This ring grips a plastic air tube, 3.97 ±0.1 mm outside, against a 40 N pull, and lets it go when a button is pressed. Its datum is the land that it rests on, 7.6 to 8.13 mm across, in a bore of 8.23 mm. Facing that land, 0.35 mm outward, is the end of a guide, from 6.8 to 7.9 mm across, which takes the pull and, under pressure, 73 N from the land. Inward of the land, a cone leaves free room 6.6 mm across at 0.2 mm depth and 5.1 mm at 1.85 mm. The button's round nose, 4.95 mm across, stands 0.27 mm inward of the land at rest and 0.72 mm when pressed; the ring must then clear the tube, and afterwards push the button back. Pressing may take 15 N. We need 900,000 a year, for 0 to 60 °C and damp wiping.

One strip of metal has to be both blade and spring, so I take extra-hard 301 stainless, 0.2 mm thick, and stamp it in a progressive die.

Six teeth lean 60° inward, away from the pull, so a pull swings them deeper into the tube. Their tips stand on a 3.65 mm circle, 0.11 mm a side under the smallest tube, with the sharp burr side biting. Eight such teeth would leave only 0.08 mm between tips in the flat blank; six leave 0.37 mm.

The rim is the spring. It is 0.78 mm wide at the teeth and narrows in arches to 0.38 mm between them, and 0.15 mm of end play lets it twist on a vented line. The bends have a radius of 0.8 mm, four thicknesses, because strip this hard bends poorly.

With the button pressed I estimate 4.25 mm across the tips and 1150 MPa in the rim, against a yield of 1275 MPa. That margin is thin and must be tested.

CAD program (CadQuery, mm):

```python
"""Grab ring. Drawn free. The teeth lean inward, toward -Z, so that a pull drives their sharp edges into the tube.
The rim is their spring: it twists as they open, and its arches spread the stress along it."""

from math import cos, radians, sin, sqrt
import cadquery as cq

STACK_Z = 7.7
BACK_L = 2.5
SPIGOT_L = 0.5
RING_D, STRIP, BEND_R = 8.15, 0.2, 0.8  # extra-hard strip, JIS G 4313 SUS301-CSP EH, which yields at 1275 MPa or more
TEETH, TOOTH_ANGLE, GRIP_D, K_FACTOR = 6, 60, 3.65, 0.5
ROOT_R, ROOT_W, TIP_W, CORNER_R = 3.3, 0.6, 0.8, 0.25
BACK_Z = STACK_Z - SPIGOT_L
RIM_Z = BACK_Z + BACK_L
LEAN = radians(TOOTH_ANGLE)
KNEE_R = ROOT_R - (BEND_R + STRIP) * sin(LEAN)
KNEE_Z = RIM_Z + STRIP - (BEND_R + STRIP) * (1 - cos(LEAN))
TOOTH_L = (KNEE_R - GRIP_D / 2) / cos(LEAN)
BEND_L = LEAN * (BEND_R + K_FACTOR * STRIP)
TIP_R = ROOT_R - BEND_L - TOOTH_L  # the hole in the flat ring, whose edge becomes the tips


def at_tooth(k, x, y):
    """The point (x, y) of the first tooth, turned to tooth k."""
    a = radians(360 / TEETH * k)
    return (x * cos(a) - y * sin(a), x * sin(a) + y * cos(a))


def rim_edge():
    """The rim's inner edge. Each tooth's share: the root, a quarter round, and an arch to the next tooth's quarter round."""
    corner_x, corner_y = ROOT_R + CORNER_R, ROOT_W / 2 + CORNER_R
    mid_x, mid_y = ROOT_R + CORNER_R * sin(radians(45)), corner_y - CORNER_R * cos(radians(45))
    edge = cq.Workplane("XY").moveTo(ROOT_R, -ROOT_W / 2)
    for k in range(TEETH):
        edge = (
            edge.lineTo(*at_tooth(k, ROOT_R, ROOT_W / 2))
            .threePointArc(at_tooth(k, mid_x, mid_y), at_tooth(k, corner_x, corner_y))
            .tangentArcPoint(at_tooth(k + 1, corner_x, -corner_y), relative=False)
            .threePointArc(at_tooth(k + 1, mid_x, -mid_y), at_tooth(k + 1, ROOT_R, -ROOT_W / 2))
        )
    return edge.close()


knee = cq.Plane(
    origin=(KNEE_R, 0, KNEE_Z - RIM_Z), xDir=(-cos(LEAN), 0, -sin(LEAN)), normal=(sin(LEAN), 0, -cos(LEAN))
)
tip = TOOTH_L + TIP_R - sqrt(TIP_R**2 - (TIP_W / 2)**2)
bend = (
    cq.Workplane("YZ", origin=(ROOT_R, 0, 0))
    .moveTo(0, STRIP / 2)
    .rect(ROOT_W, STRIP)
    .revolve(TOOTH_ANGLE, (0, -BEND_R), (-1, -BEND_R))
)
blade = (
    cq.Workplane(knee)
    .moveTo(tip, -TIP_W / 2)
    .lineTo(0, -ROOT_W / 2)
    .lineTo(0, ROOT_W / 2)
    .lineTo(tip, TIP_W / 2)
    .threePointArc((TOOTH_L, 0), (tip, -TIP_W / 2))
    .close()
    .extrude(STRIP)
)
tooth = bend.union(blade)

ring = cq.Workplane("XY").circle(RING_D / 2).extrude(STRIP).cut(rim_edge().extrude(STRIP))
for k in range(TEETH):
    ring = ring.union(tooth.rotate((0, 0, 0), (0, 0, 1), 360 / TEETH * k))

result = ring
```
